A vertical-shaft engine of 40 kg stands over a mower deck, with its belts running below it; this part carries it. Positions count from the crankshaft's axis (x rearward, y to the right) and the deck's top. The engine's face is 86 mm up, with a 150 mm pilot and M10 threads at x ±75, y ±135. An 8 kg alternator stands on the same level at (278, 40), with M8 bolts at ±60 and ±80 from there and a 96 mm pulley below; it must slide 20 mm forward and 25 mm back.

Spindle pulleys of 116 mm, their tops 52 mm up, turn at (53, −236) and (283, 236), and their belt must lift off over them. The deck has M8 threads at y −203, x −97, 208 and 426, and at y 203, x −97, 128 and 426. Deck tubes begin at y ±296. Twelve M5 screws hold covers and clips on top. Shocks reach 3 g. Yearly: 500.

The engine needs a stiff table with a free space below it, so the bed is one sheet of 4 mm S235 folded to a hat. At 500 a year, laser and press brake beat a press tool.

The top is 370 mm wide, and the feet reach y ±218, inside the deck's tubes. Engine bolts stand 46 mm from the side walls. At 3 g each takes 294 N, or 13.5 N m; spread over 100 mm of sheet that is about 51 MPa.

Each side wall has an arch 224 mm wide and 69 mm high at its spindle. This leaves 17 mm above the pulley, enough for the belt to pass over. The engine's pilot sits in a 150.5 mm hole. Slots with 45 mm of travel take the alternator's bolts, and a wider one its pulley. Clinch nuts in 6.4 mm holes give thread for the covers.

The part in build123d (millimetres):

```python
"""Engine bed."""

from collections import Counter
from math import radians, sin, tan
from build123d import *

SIDES = (-1, 1)  # left, right
CLEARANCE = {5: 5.5, 6: 6.6, 8: 9, 10: 11, 12: 13.5}
EDGE_BREAK = 0.3  # on the cut edges that a hand meets, where the sheet is too large to tumble
DECK_TOP = 204
BED_T, BED_TOP, BED_HALF, BED_FRONT, BED_REAR, BED_RADIUS = 4, 290, 185, -215, 345, 5
BED_FOOT, BED_BOLT_Y, BED_BOLT_X = 218, 203, ((-195, 110, 328), (-195, 30, 328))
BED_ARCH = 224
BED_ARCH_TOP = 273
BED_COVER_SCREW = (13, 120)
ENGINE_X = -98
ENGINE_PILOT = 150
ENGINE_FEET = (75, 135)
ALTERNATOR_AT = (180, 40)
ALTERNATOR_EAR = (60, 80)
ALTERNATOR_SLIDE = (-20, 25)
SPINDLES = ((-45, -236), (185, 236))
ALTERNATOR_R = 48
COVER_SCREW_Y = 162
COVER_SCREW_PITCH = 105
GUARD_FAR = -75
HOSE_X = 35
HOSE_CLIP_Y = (-40, 100)
HOSE_CLIP_REACH = 14
CLINCH_HOLE = 6.4


def rounded(corners):
    """A face from corners (x, y) or (x, y, radius)."""
    points, ends, edges = [Vector(*c[:2]) for c in corners], [], []
    for k, point in enumerate(points):
        radius = corners[k][2] if len(corners[k]) > 2 else 0
        back, ahead = (points[k - 1] - point).normalized(), (points[(k + 1) % len(points)] - point).normalized()
        half = radians(back.get_angle(ahead)) / 2
        ends.append((point + back * radius / tan(half), point + ahead * radius / tan(half)))
        if radius:
            edges.append(Edge.make_three_point_arc(ends[k][0], point + (back + ahead).normalized() * radius * (1 / sin(half) - 1), ends[k][1]))
    edges += [Edge.make_line(ends[k - 1][1], ends[k][0]) for k in range(len(ends))]
    face = Face(Wire(edges))
    return face if face.normal_at().Z > 0 else -face


def strip(points, thickness, radius):
    """The section of a bent sheet that lies to the left of the line through the points."""
    points = [Vector(*p) for p in points]
    lefts = [Vector(0, 0, 1).cross(b - a).normalized() for a, b in zip(points, points[1:])]
    near, far = [], []
    for point, before, after in zip(points, [lefts[0], *lefts], [*lefts, lefts[-1]]):
        turn = before.cross(after).Z
        radii = (0, 0) if abs(turn) < 1e-9 else (radius + thickness, radius) if turn > 0 else (radius, radius + thickness)
        other = point + (before + after) * thickness / (1 + before.dot(after))
        near.append((point.X, point.Y, radii[0]))
        far.append((other.X, other.Y, radii[1]))
    return rounded(near + far[::-1])


def block(x, y, z, radius=0.0, along=Axis.Z):
    """A box between the limits x, y and z, with the edges along one axis rounded."""
    with BuildPart() as part:
        with Locations((x[0], y[0], z[0])):
            Box(x[1] - x[0], y[1] - y[0], z[1] - z[0], align=Align.MIN)
        if radius:
            fillet(part.edges().filter_by(along), radius)
    return part.part


def corners_of(x, y):
    return [(i * x, j * y) for i in SIDES for j in SIDES]


BED_BOLTS = [(x, side * BED_BOLT_Y) for side, row in zip(SIDES, BED_BOLT_X) for x in row]
ENGINE_BOLTS = [(ENGINE_X + x, y) for x, y in corners_of(*ENGINE_FEET)]
ALTERNATOR_BOLTS = [(ALTERNATOR_AT[0] + x, ALTERNATOR_AT[1] + y) for x, y in corners_of(*ALTERNATOR_EAR)]
COVER_SCREWS = [(x + k * COVER_SCREW_PITCH, side * COVER_SCREW_Y) for side, (x, _) in zip(SIDES, SPINDLES) for k in (-1, 0, 1)]
GUARD_SCREWS = [(SPINDLES[1][0] + k * COVER_SCREW_PITCH, GUARD_FAR - 16) for k in SIDES]
BED_COVER_SCREWS = [(BED_REAR - BED_COVER_SCREW[0], side * BED_COVER_SCREW[1]) for side in SIDES]
HOSE_SCREWS = [(HOSE_X + HOSE_CLIP_REACH, y) for y in HOSE_CLIP_Y]
BED_SCREWS = COVER_SCREWS + GUARD_SCREWS + BED_COVER_SCREWS + HOSE_SCREWS


def engine_bed_blank():
    """Its top face is z = 0, 86 above the deck's top; the crankshaft's axis is at x = -98, y = 0."""
    foot = DECK_TOP + BED_T - BED_TOP
    half = [(BED_FOOT, foot), (BED_HALF, foot), (BED_HALF, 0)]
    with BuildPart() as part:
        extrude(Plane.YZ.offset(BED_FRONT) * strip(half + [(-y, z) for y, z in half[::-1]], BED_T, BED_RADIUS), amount=BED_REAR - BED_FRONT)
        for side, (x, _) in zip(SIDES, SPINDLES):
            add(block((x - BED_ARCH / 2, x + BED_ARCH / 2), sorted((side * (BED_HALF - 10), side * (BED_FOOT + 10))), (2 * foot, BED_ARCH_TOP - BED_TOP), 12, Axis.Y), mode=Mode.SUBTRACT)
        with BuildSketch(Plane.XY.offset(-BED_T)):
            for places, width in (([ALTERNATOR_AT], 2 * ALTERNATOR_R + 8), (ALTERNATOR_BOLTS, CLEARANCE[8])):
                with Locations(*[(x + sum(ALTERNATOR_SLIDE) / 2, y) for x, y in places]):
                    SlotCenterToCenter(ALTERNATOR_SLIDE[1] - ALTERNATOR_SLIDE[0], width)
            for places, d in (([(ENGINE_X, 0)], ENGINE_PILOT + 0.5), (ENGINE_BOLTS, CLEARANCE[10]), (BED_SCREWS, CLINCH_HOLE)):
                with Locations(*places):
                    Circle(d / 2)
        extrude(amount=BED_T, mode=Mode.SUBTRACT)
        with Locations(*[(x, y, foot) for x, y in BED_BOLTS]):
            Hole(CLEARANCE[8] / 2, depth=BED_T)
    return part.part


blank = engine_bed_blank()
thickness = BED_T
windows = False

with BuildPart() as part:
    add(blank)
    flats = [face for face in part.faces().filter_by(GeomType.PLANE) if 2 * face.area / face.outer_wire().length > thickness]
    bends = [face for face in part.faces().filter_by(GeomType.CYLINDER) if any(edge.length > 2 * thickness for edge in face.edges().filter_by(GeomType.LINE))]
    rims = Counter(edge for face in flats + bends for edge in (face if windows else face.outer_wire()).edges())
    chamfer([edge for edge, faces in rims.items() if faces == 1], EDGE_BREAK)

result = part.part
```
